This part carries the wrist pivot of a hand prosthesis, one on each side of the wrist, 400 a year.

Take the pivot axis as datum, x toward the fingers and z toward the back of the hand. A separate steel post with a 5.03 mm seat is fixed in the part on that axis. Its head, 7.5 mm across and 0.8 mm thick, lies on the inner side. The forearm band holds the part from outside with two M2.5 x 6 button screws at x = -11.5, z = 1.5 and z = -6.5. The band takes up 3.5 mm of each screw's length. Its seat for the part is 15.5 mm high, centred between the screws, open to the front and closed at x = -15.75.

The wearer's skin is close on the inner side, so nothing else may stand out there, and the screws must not come through. Up to 125 N acts at the pivot, in any direction in the plane of the seat. Sweat and rain reach it daily.

With 2.5 mm of each screw left over, a plate 2.5 mm thick only just hides the tip. A 6 mm screw may be 0.24 mm too long, and its tip would then stand out on the skin side. So I ask the band's designer to have each screw ground to 5.5 mm and its end smoothed before it is fitted. That leaves 2 mm in the plate, about four and a half turns of M2.5 thread, which calls for metal; 316 stands the sweat.

The part is flat, so I laser-cut it from sheet, then drill, ream and tap the holes in a jig. The pivot hole is reamed to 5 mm, 0.03 mm under the post's seat, for a press fit.

The body is 15 mm high, which leaves 0.25 mm in the seat above and below, and 3.5 mm from each screw's centre to the edge. The nose is rounded to 5 mm about the pivot, so 2.5 mm of metal surrounds the hole. With 125 N across the plate, the moment at the screws is 125 × 11.5 = 1440 N mm, or 180 N on each over their 8 mm spacing. Each also takes its share of the 125 N directly, and the pivot lies 2.5 mm above the middle of the screws, so at the worst slant the upper one carries 214 N. On 2 mm of M2.5 thread that is 214 / (2 × 2.5) = 43 MPa, far below the 200 MPa or so at which 316 yields. The other corners have a 2 mm radius for the skin's sake. The laser leaves the edges of both faces sharp, and either face may lie next to the skin, so both are rounded to 0.3 mm all round after cutting. On the skin side the post's head covers the mouth of the pivot hole, and I deburr those of the screw holes.

CAD program (CadQuery, mm):

```python
"""Hinge link, drawn flat from the pivot axis: x points to the fingers, y is the brief's z, and z runs through the thickness."""

import math
import cadquery as cq

BAND_SCREW_X = -11.5
BAND_SCREW_Z = (1.5, -6.5)
HINGE_T = 2.5
HINGE_R = 5
HINGE_BACK = -15.5
HINGE_MARGIN = 3.5
HINGE_HOLE = 5
HINGE_EDGE_R = 0.3  # on both faces, since either may lie next to the skin
SCREW_D = 2.5


def polar(radius, angle):
    return radius * math.cos(math.radians(angle)), radius * math.sin(math.radians(angle))


def hinge_outline():
    low, high = min(BAND_SCREW_Z) - HINGE_MARGIN, max(BAND_SCREW_Z) + HINGE_MARGIN
    heel = polar(HINGE_R, -45)
    return (
        cq.Workplane("XY")
        .moveTo(0, high)
        .lineTo(HINGE_BACK, high)
        .lineTo(HINGE_BACK, low)
        .lineTo(heel[0] + low - heel[1], low)
        .lineTo(*heel)
        .threePointArc((HINGE_R, 0), (0, HINGE_R))
        .close()
    )


link = (
    hinge_outline()
    .extrude(HINGE_T)
    .edges("|Z and (<X or <Y)")
    .fillet(2)
    .faces("|Z")
    .edges()
    .fillet(HINGE_EDGE_R)
    .faces(">Z")
    .workplane(origin=(0, 0, 0))
    .hole(HINGE_HOLE)
    .pushPoints([(BAND_SCREW_X, z) for z in BAND_SCREW_Z])
    .hole(SCREW_D)
)

result = link
```
